The front bearing of a servo motor must be held in its hub, and oil from the gearbox ahead kept out. The hub's front face is the datum. The hub is 146 mm across with a 118 mm bore, and has four M5 threads on a 134 mm circle. The bearing's outer ring, 110 mm outside and 95 mm inside, has its front face 7 mm below the datum. It rests on a shoulder behind, in a steel liner that fills the bore round it and starts 7.5 mm below the datum. The inner ring turns with the shaft and reaches 68.7 mm. A 2 mm circlip, whose ears sweep a 62 mm circle, lies against its front. A spring at the far end of the motor pushes the bearing forward with 190 N. The shaft is 49.9 mm where a standard 50 × 68 × 9 mm lip seal is to run, up to 1,500 rpm. The gearbox leaves 19 mm free ahead of the datum, screw heads included. 400 pieces a year.

Clamping, centring and sealing all happen on one axis, so a single turned cap does the three jobs. I cut it from a sawn ring of 6061-T6.

A 117.96 mm spigot centres it in the hub, and with it the lip seal. The spigot is 7.2 mm long for a 7 mm depth, so the flange stands 0.2 mm off the hub and the screws really clamp the outer ring.

The spigot's end is relieved 3 mm deep inside 96 mm. Without that, the face would rub on the turning inner ring.

The seal presses into a 68 mm seat, 9 mm deep and open to the front, against a shoulder with a 64 mm throat. An O-ring groove in the spigot stops oil that gets under the flange. The flange is 6.8 mm thick; with the M5 heads the cap stands 12 mm ahead of the hub, within the 19 mm.

The model, in CadQuery:

```python
"""Bearing retainer. A cap that goes on from outside: it is centred in the hub, clamps the outer ring and carries the shaft seal.

X runs along the shaft, into the motor. The hub's front face, the datum, lies at x = -11.
"""

import cadquery as cq

CLEARANCE = {2.5: 2.9, 3: 3.4, 4: 4.5, 5: 5.5, 6: 6.6, 8: 9}
SLIP_FIT = 0.04
RING_GROOVE_W = 2.65
RING_GROOVE_H = 1.55
HUB_X = -11
HUB_NOSE_D = 146
FRONT = dict(bore=50, outer=110, width=27, inner_land=68.7, outer_land=95, ball=19, x=-4, liner=118, fit=0.14, play=0.02)
NIP = 0.2  # the retainer's flange stands off the hub, so that its spigot clamps the outer ring
RETAINER_X = -18
RETAINER_D = HUB_NOSE_D
RETAINER_CIRCLE = 134
RETAINER_THROAT, RETAINER_RELIEF_D, RETAINER_RELIEF = 64, 96, 3
SEAL_D = 68
SEAL_W = 9
REGISTER_GROOVE = 2


def across(x):
    """The plane square to the shaft at x; it faces into the motor."""
    return cq.Workplane("YZ", origin=(x, 0, 0))


def half_section(*points):
    """A section to revolve, from (x, diameter)."""
    return cq.Workplane("XY").polyline([(x, d / 2) for x, d in points]).close()


def ring_groove(x, d):
    return [(x, d), (x, d - 2 * RING_GROOVE_H), (x + RING_GROOVE_W, d - 2 * RING_GROOVE_H), (x + RING_GROOVE_W, d)]


RETAINER_JOINT, RETAINER_SPIGOT_D, RETAINER_GROOVE_X = HUB_X - NIP, FRONT["liner"] - SLIP_FIT, HUB_X + REGISTER_GROOVE
RETAINER_RIM = [(RETAINER_X, RETAINER_D - 2), (RETAINER_X + 1, RETAINER_D), (RETAINER_JOINT, RETAINER_D)]
RETAINER_SPIGOT = [(FRONT["x"], RETAINER_SPIGOT_D - 2), (FRONT["x"] - 1, RETAINER_SPIGOT_D), (RETAINER_JOINT, RETAINER_SPIGOT_D)]
RETAINER_INSIDE = [(FRONT["x"], RETAINER_RELIEF_D), (FRONT["x"] - RETAINER_RELIEF, RETAINER_RELIEF_D), (FRONT["x"] - RETAINER_RELIEF, RETAINER_THROAT)]
SEAL_SEAT = [(RETAINER_X, SEAL_D + 2), (RETAINER_X + 1, SEAL_D), (RETAINER_X + SEAL_W, SEAL_D), (RETAINER_X + SEAL_W, RETAINER_THROAT)]

retainer = half_section(*RETAINER_RIM, *RETAINER_SPIGOT[::-1], *RETAINER_INSIDE, *SEAL_SEAT[::-1]).revolve(360, (0, 0, 0), (1, 0, 0))
groove = half_section(*ring_groove(RETAINER_GROOVE_X, RETAINER_SPIGOT_D)).revolve(360, (0, 0, 0), (1, 0, 0))
holes = (
    across(RETAINER_X)
    .polarArray(RETAINER_CIRCLE / 2, 45, 360, 4)
    .circle(CLEARANCE[5] / 2)
    .extrude(FRONT["x"] - RETAINER_X)
)

result = retainer.cut(groove).cut(holes)
```
